- Seals the lid of a motor's encoder housing against coolant spray, IP65.
- Datum: the housing's axis.
- Housing and lid: flat faces of one outline, Ø75 with three ears 9 wide. The ears meet the circle in fillets of radius 3, and end in half circles about screws at radius 44.5, at 49°, 169° and 289°. Both faces open at Ø66.
- Screws: three M4 through the ears press the lid down. Nothing else stops it, so the gasket sets the gap.
- Leads pass through the opening.
- Oil mist and coolant outside; the motor warms the joint.
- The lid is opened for service.
- 400 a year.

Coolant and oil call for NBR. The joint is flat and the yearly number small, so the gasket is die-cut from sheet and needs no mould.

It covers the whole face: a ring 4.5 wide, with the three ears. The ears matter as much as the ring. Without rubber under the screws, the lid would tilt and bend at its ears.

Free thickness is 1 mm. The screws squeeze it to 0.85, which takes up small errors in the two machined faces. The Ø4.5 holes pass the M4 screws and leave 2.25 mm of rubber round them. The Ø66 opening is flush with the housing's bore, so no edge stands in the way of the leads.

The model, in build123d:

```python
"""Encoder gasket."""

import math
from build123d import *

CAST_FILLET = 3
GASKET = 1
CLEAR = {2.5: 2.9, 3: 3.4, 4: 4.5, 5: 5.5, 6: 6.6, 8: 9, 10: 11}
REAR_HUB = 66
CAN = 75
EAR = 9
EAR_AT = 44.5
EAR_FROM = 49
EAR_SCREW = 4


def polar(radius, degrees):
    return radius * math.cos(math.radians(degrees)), radius * math.sin(math.radians(degrees))


def circle_of(radius, count, start=0):
    return [polar(radius, start + 360 * k / count) for k in range(count)]


def eared_outline():
    """The encoder housing and its lid: a circle with three ears."""
    with BuildSketch(mode=Mode.PRIVATE) as outline:
        Circle(CAN / 2)
        with PolarLocations(EAR_AT / 2, 3, EAR_FROM):
            SlotCenterToCenter(EAR_AT, EAR)
        fillet(outline.vertices().filter_by(lambda v: abs(math.hypot(v.X, v.Y) - CAN / 2) < 0.01 and abs(v.Y) > 1), CAST_FILLET)
    return outline.face()


EARS = circle_of(EAR_AT, 3, EAR_FROM)

with BuildPart() as gasket:
    with BuildSketch():
        add(eared_outline())
        Circle(REAR_HUB / 2, mode=Mode.SUBTRACT)
        with Locations(EARS):
            Circle(CLEAR[EAR_SCREW] / 2, mode=Mode.SUBTRACT)
    extrude(amount=GASKET)

result = gasket.part
```
